This is the middle of a servo motor's body: it holds the stator, joins two end plates 64 mm apart and carries up to 76 W of heat to the front. From its front face and the motor's axis, a stack 50.8 mm across occupies 16.4 to 46.9 mm; it goes in from behind, and its 3 mm wide key reaches 26.3 mm from the axis. The front plate has a spigot of 48.96 mm and the rear plate one of 50.81 mm, both 3.4 mm long. The winding works at up to 340 V, and the rear plate, of bare aluminium, carries the earth for the whole body. At each end four M4 screws on 47.6 × 32.8 mm enter up to 9.8 mm, and a dowel of 2.5 × 8 mm must stand out 3 mm. Seen from behind with the key on the left, the M4 pattern is 47.6 mm wide, and the dowel lies 16.4 mm to the right of the axis, 23.8 mm above it at the rear end and 23.8 mm below it at the front. M5 cap screws with heads of 8.5 mm, or up to 8.72 mm if knurled, lie alongside on a 47.14 mm square. The room is 65 mm square, in dry air, and 1,200 are needed a year.

The screw heads take the corners of any square body, and the same awkward section runs the full length. That suits an extrusion in 6063-T6: corner recesses, grooves and keyway come from the die, and black anodising, facing, boring and the end holes remain. The bar must be anodised before it is machined: the film insulates, and the body gets its earth from the rear plate through bare end faces and threads.

The section is 57.2 mm square. Its recesses start 19.0 mm from the axes and clear plain M5 heads by 0.32 mm and knurled ones by 0.21 mm. They leave 0.6 mm beside the M4 threads, and 0.4 mm at the chamfered mouths, the thinnest wall. A start at 19.2 mm would add 0.2 mm to these walls, but leave knurled heads only 0.01 mm, which an extrusion's tolerance can take away. Sixteen grooves, 1.2 mm deep, add about an eighth to the cooling surface.

A 49 mm bore takes the front spigot. From 16.4 mm back it opens to 50.85 mm, so the stack meets a shoulder 0.9 mm high and has a thin gap for adhesive. The keyway, 3.4 mm wide, reaches 26.8 mm from the axis and leaves 1.8 mm of wall. Dowel holes of 2.48 mm give a press fit.

The model, in CadQuery:

```python
"""Housing. z = 0 is its front end; seen from behind, x is right and y up."""

import cadquery as cq

FRAME = 57.2
EDGE = 0.4
HOLE_EDGE = 0.2
SMALL_EDGE = 0.3
FLANGE_T = 8.6
HOUSING_L = 64
TIE_X, TIE_Y = 47.6, 32.8  # pitches of the screws that hold the end plates
M4 = 4
TIE_THREAD = 11.5
TIE_DRILLED = 14
TAP_DRILL = {3: 2.5, 4: 3.3}
DOWEL_D = 2.5
DOWEL_SUNK = 5
DOWEL_SEAT_D = DOWEL_D - 0.02  # press fit in the housing
DOWEL_ROOM = 1  # under the dowel's inner end
RECESS_FROM, RECESS_R = 19, 4.2  # the corners clear the heads of ISO 4762 M5 mounting screws, plain or knurled
GROOVES = (9.4, 15.5)  # middles of the grooves, to each side of a face's middle
GROOVE_W, GROOVE_H, RIB_R = 3.5, 1.2, 0.4
STATOR_SEAT_D, FRONT_BORE_D = 50.85, 49
KEYWAY_W, KEYWAY_TO = 3.4, 26.8  # clocks the stator
STACK_AT = 25  # behind the motor's mounting face, which lies FLANGE_T in front of z = 0


def corners(x_pitch, y_pitch):
    return [(sx * x_pitch / 2, sy * y_pitch / 2) for sx, sy in ((1, 1), (-1, 1), (-1, -1), (1, -1))]


TIES = corners(TIE_X, TIE_Y)
REAR_DOWEL = (TIE_Y / 2, TIE_X / 2)


def facing_front(z):
    """A workplane at z that looks toward the front, so that its y points down."""
    return cq.Workplane(cq.Plane(origin=(0, 0, z), xDir=(1, 0, 0), normal=(0, 0, -1)))


def turned(*points):
    """A turned shape, from (diameter, z) corners."""
    return cq.Workplane("XZ").polyline([(d / 2, z) for d, z in points]).close().revolve(360, (0, 0, 0), (0, 1, 0))


def extrusion(bore, length):
    """The extruded section: ribbed faces, recessed corners and a keyway for the stator."""
    recesses = (
        cq.Workplane("XY")
        .rarray(2 * RECESS_FROM + FRAME, 2 * RECESS_FROM + FRAME, 2, 2)
        .rect(FRAME, FRAME)
        .extrude(length)
        .edges("|Z")
        .fillet(RECESS_R)
    )
    grooves = (
        cq.Workplane("XY")
        .pushPoints([p for y in GROOVES for p in corners(FRAME, 2 * y)])
        .rect(2 * GROOVE_H, GROOVE_W)
        .extrude(length)
    )
    keyway = (
        cq.Workplane("XY")
        .center(-KEYWAY_TO / 2, 0)
        .rect(KEYWAY_TO, KEYWAY_W)
        .extrude(length)
        .edges("|Z")
        .fillet(RIB_R)
    )
    return (
        cq.Workplane("XY")
        .rect(FRAME, FRAME)
        .extrude(length)
        .cut(recesses)
        .cut(grooves)
        .cut(grooves.rotate((0, 0, 0), (0, 0, 1), 90))
        .edges("|Z")
        .filter(lambda e: max(abs(e.Center().x), abs(e.Center().y)) > FRAME / 2 - 2 * GROOVE_H)
        .fillet(RIB_R)
        .cut(cq.Workplane("XY").circle(bore / 2).extrude(length))
        .cut(keyway)
    )


shoulder = STACK_AT - FLANGE_T
ends = (facing_front(0), cq.Workplane("XY", origin=(0, 0, HOUSING_L)))

housing = (
    extrusion(FRONT_BORE_D, HOUSING_L)
    .cut(turned(
        (0, shoulder), (STATOR_SEAT_D, shoulder), (STATOR_SEAT_D, HOUSING_L - EDGE), (STATOR_SEAT_D + 2 * EDGE, HOUSING_L),
        (0, HOUSING_L)))
    .cut(turned((0, 0), (FRONT_BORE_D + 2 * EDGE, 0), (FRONT_BORE_D, EDGE), (0, EDGE)))
)
for end in ends:
    housing = (
        housing.copyWorkplane(end)
        .pushPoints(TIES)
        .cboreHole(TAP_DRILL[M4], M4, TIE_THREAD, TIE_DRILLED)
    )
housing = (
    housing.faces("<Z or >Z")
    .edges("%CIRCLE")
    .filter(lambda e: abs(e.radius() - M4 / 2) < 1e-4)
    .chamfer(HOLE_EDGE)
)
for end in ends:
    housing = (
        housing.copyWorkplane(end)
        .pushPoints([REAR_DOWEL])
        .cskHole(DOWEL_SEAT_D, DOWEL_D + 2 * SMALL_EDGE, 90, DOWEL_SUNK + DOWEL_ROOM)
    )

result = housing
```
